Under the body of a vacuum gripper, 133 steel balls of 5 mm hang in 5.5 mm bores as check valves. Something thin must keep them in and still let air up past them.

The bores lie in five rows 22 mm apart and 53 columns 17.5 apart, filled alternately, centred on the face. The part is bonded 0.5 mm below the body by tape that has a 9 mm hole round each bore. The body is 130 wide, but corner radii of 2.5 leave its face flat for only 125. The face is 959 long between two caps whose undersides lie 1 mm below the body; the part must not stand lower than they do. A foam pad with 20 x 14.5 mm cells sticks to it and is peeled off when worn.

An open ball may sink at most 0.8 mm below the part's upper face. It weighs 0.5 g, and about 0.07 l/s must pass it. 200 a year.

A plain round hole would be plugged by the ball resting in it, so each opening is a clover: three lobes of 1.4 radius, set 1.55 from the centre. The ball rests on the three rounded tips between them, 1.62 from its axis, and sinks 2.5 - √(2.5² - 1.62²) = 0.6 mm. The lobes reach out to 2.95, beyond the ball's 2.5 radius, so air always has a way round.

The material is PET, 0.5 thick, which with the tape makes up the 1 mm to the caps' undersides. It carries no adhesive of its own, so nothing sticky faces a ball. Laser cutting makes the 133 small clovers without a tool. At 958 long the film ends between the caps, so peeling a pad from the end finds no loose film end to lift. At 130 wide it overhangs the flat face by 2.5 on each side, where the tape has nothing to hold, so a pad must be peeled from an end and not from a side. Between the outer tape holes and the edge of the flat, 62.5 - 48.5 = 14 mm of bond remain.

The part in CadQuery (millimetres):

```python
"""Retaining film. The balls rest on its bare clover tips."""

import math

import cadquery as cq

LENGTH = 1000
WIDTH = 130
GASKET_GAP = 1.5  # room for a gasket between the body and each cap
CAP_T = 19  # thickness of each cap, without the gasket's room
BODY_L = LENGTH - 2 * (CAP_T + GASKET_GAP)
ROWS, ROW_PITCH = 5, 22
COLUMNS, COLUMN_PITCH = 53, 17.5
ROW_X = [(row - ROWS // 2) * ROW_PITCH for row in range(ROWS)]
COLUMN_Y = [(column - COLUMNS // 2) * COLUMN_PITCH for column in range(COLUMNS)]
CELLS = [(x, y) for column, y in enumerate(COLUMN_Y) for row, x in enumerate(ROW_X) if (row + column) % 2 == 0]
FILM_T, FILM_L = 0.5, BODY_L - 1  # plain polyester without adhesive; it ends between the caps, so it has no free end to lift
LOBE_R, LOBE_OFFSET, LOBE_TIP_R = 1.4, 1.55, 0.5  # clover opening under each ball


def polar(radius, angle):
    return radius * math.cos(math.radians(angle)), radius * math.sin(math.radians(angle))


def clover_wire():
    # each rounded tip is centred midway between two lobes and touches both
    reach = LOBE_R + LOBE_TIP_R
    tip_offset = LOBE_OFFSET / 2 + math.sqrt(reach**2 - (LOBE_OFFSET * math.sin(math.radians(60))) ** 2)
    tip_x, tip_y = polar(tip_offset, 60)
    touch_x = LOBE_OFFSET + (tip_x - LOBE_OFFSET) * LOBE_R / reach
    touch_y = tip_y * LOBE_R / reach
    touch_r = math.hypot(touch_x, touch_y)
    touch_angle = math.degrees(math.atan2(touch_y, touch_x))

    clover = cq.Workplane("XY").moveTo(*polar(touch_r, -touch_angle))
    for angle in (0, 120, 240):
        clover = clover.threePointArc(
            polar(LOBE_OFFSET + LOBE_R, angle), polar(touch_r, angle + touch_angle)
        ).threePointArc(
            polar(tip_offset - LOBE_TIP_R, angle + 60), polar(touch_r, angle + 120 - touch_angle)
        )
    return clover.close().val()


clover = clover_wire()

film = (
    cq.Workplane("XY")
    .rect(WIDTH, FILM_L)
    .pushPoints(CELLS)
    .eachpoint(lambda loc: clover.moved(loc), True)
    .extrude(FILM_T)
)

result = film
```
